The safety latch of a suspension hook must snap shut behind the eye it hangs on, pushed with at least 2.5 N at 20 mm from its pivot. The spring sits round a boss on the hook that tapers from 6.5 to 5.7 mm in diameter, in a gap 4.8 mm wide between the hook's web and the latch's cheek, and the latch's back passes 5.8 mm from the pivot's axis. One end can bear on the hook's inner edge and the other on the latch's back; these run the same way from the pivot, on opposite sides of it, and spread by 16° when shut. Opening swings the latch 45° toward the hook. Damp air, 4,000 a year.

A torsion spring on the pivot's boss fits this gap and needs no fixing. The wire is 1 mm stainless 301, because the hook hangs in damp air.

The coil has a mean diameter of 10 mm. Its outer radius of 5.5 clears the latch's back by 0.3, and its 9 mm inside still clears the boss when winding tightens it. With a pitch of 1.05 mm, 3.46 turns take 4.6 of the 4.8 mm available.

The rate is about 1.4 N mm a degree. The spring is coiled so that the shut latch already winds it by 43°, which gives 60 N mm, or 3 N at 20 mm. Fully open, at 88°, the wire reaches about 1,300 N/mm², and 1,400 at the inside of the coil. That is high and needs a life test, but the gap has no room for more turns.

The legs are 10 mm along the hook's edge and 14 mm along the latch's back.

The model, in FreeCAD:

```python
"""Top latch spring, drawn as the shut latch winds it. It is coiled with its legs spread by 59 degrees, not the 16 drawn here."""

import math
import FreeCAD as App
import Part
from FreeCAD import Vector

LATCH_COIL_GAP = 0.05
TOP_LATCH = dict(wire=1, coil_r=5, wrap=1244, legs=(10, 14))


def polar(r, angle):
    return Vector(r * math.cos(math.radians(angle)), r * math.sin(math.radians(angle)), 0)


def spring_line(wire, coil_r, wrap, legs):
    pitch = wire + LATCH_COIL_GAP
    coil = Part.makeHelix(pitch, pitch * wrap / 360, coil_r).Edges[0]
    start = coil.valueAt(coil.FirstParameter)
    end = coil.valueAt(coil.LastParameter)
    return Part.Wire([Part.makeLine(Vector(coil_r, -legs[0], 0), start), coil,
                      Part.makeLine(end, end + polar(legs[1], wrap + 90))])


spec = TOP_LATCH

line = spring_line(**spec)
start = Vector(spec["coil_r"], -spec["legs"][0], 0)
profile = Part.Wire([Part.Circle(start, Vector(0, 1, 0), spec["wire"] / 2).toShape()])
spring = line.makePipeShell([profile], True, False)

result = spring
Part.show(result)
```
